Three control surfaces on each drone have their servo behind a hatch of this hand, so 150 are made a year. The hatch closes an opening of 66.4 × 74.7 mm in the skin and carries the servo on its inside. Use the middle of the hatch's inner face as datum, x across and y along. A frame fills that opening out to the skin's outer face, and the hatch lies on it there. The frame leaves 52 × 58 mm free, with corners of 2 mm radius, and takes four 2.2 mm screws at x ±22, y ±33. The servo's 40 × 20 mm body lies flat on the hatch, 40 mm along y, with its shaft along x at y = −10, 10 mm up. Its lugs reach from 3 to 17 mm up, have screw holes at y ±24, 10 mm up, and bear at x = 5. A 4 mm thick, 24 mm long arm at x 16 to 20 swings ±25° out through the hatch. At peak torque of 5 N m the pushrod pulls with 208 N.

Hatch and servo mount are one piece, so the whole servo comes out for service on four screws, once the pushrod is off its arm. Printed PA12 gives plate and posts together, without a tool.

The plate is 66 × 74 mm and 1.5 mm thick. It lies on the frame, so it stands 1.5 mm proud of the skin. Two posts, 10 × 7.7 mm and 17 mm high, stand 0.3 mm from the ends of the servo and take its lug screws in 2.3 mm pilot holes. If one post takes the whole pull at shaft height, it sees 208 × 7.2 / 99 = 15 MPa at its foot. The servo's torque and the arm's offset add perhaps 10 MPa, which makes about half of what PA12 bears.

A rib 2.8 mm high runs 50 mm across the plate under each post and spreads that load toward the screws. It clears the frame by 1 mm, and by 0.6 mm at the rounded corners. The arm passes through a 6 × 30 mm slot, with 1 mm free on each side.

The part in CadQuery (millimetres):

```python
"""Servo tray."""

import cadquery as cq

SIDES = (1, -1)  # signs of mirrored features
ARM_X = 20
TRAY_W = 66
TRAY_L = 74
TRAY_T = 1.5
TRAY_SCREWS = (22, 33)
SERVO_AXIS = (-10, 10)  # y and z of the servo's shaft


def make_access_cover():
    return (
        cq.Workplane("XY", origin=(0, 0, -TRAY_T))
        .box(TRAY_W, TRAY_L, TRAY_T, centered=(True, True, False))
        .edges("|Z")
        .fillet(4)
        .faces(">Z")
        .workplane()
        .rect(2 * TRAY_SCREWS[0], 2 * TRAY_SCREWS[1], forConstruction=True)
        .vertices()
        .hole(2.5)
    )


LUG_X, LUG_Y = 5, 24  # the servo's lugs bear on the tray's posts here


def make_servo_tray():
    """A cover that carries its servo."""
    y, width = (20.3 + 28) / 2, 28 - 20.3
    # post, and its rib from screw to screw
    posts = (
        cq.Workplane("XY")
        .pushPoints([(LUG_X - 5, s * y) for s in SIDES])
        .rect(10, width)
        .extrude(17)
    )
    ribs = (
        cq.Workplane("XY")
        .pushPoints([(0, s * y) for s in SIDES])
        .rect(50, width)
        .extrude(2.8)
    )
    lug_holes = (
        cq.Workplane("YZ")
        .pushPoints([(s * LUG_Y, SERVO_AXIS[1]) for s in SIDES])
        .circle(2.3 / 2)
        .extrude(LUG_X + 1, both=True)
    )
    arm_slot = (
        cq.Workplane("XY", origin=(ARM_X - 2, SERVO_AXIS[0], -TRAY_T))
        .box(6, 30, TRAY_T, centered=(True, True, False))
        .edges("|Z")
        .fillet(2)
    )
    return make_access_cover().union(posts).union(ribs).cut(lug_holes).cut(arm_slot)


result = make_servo_tray()
```
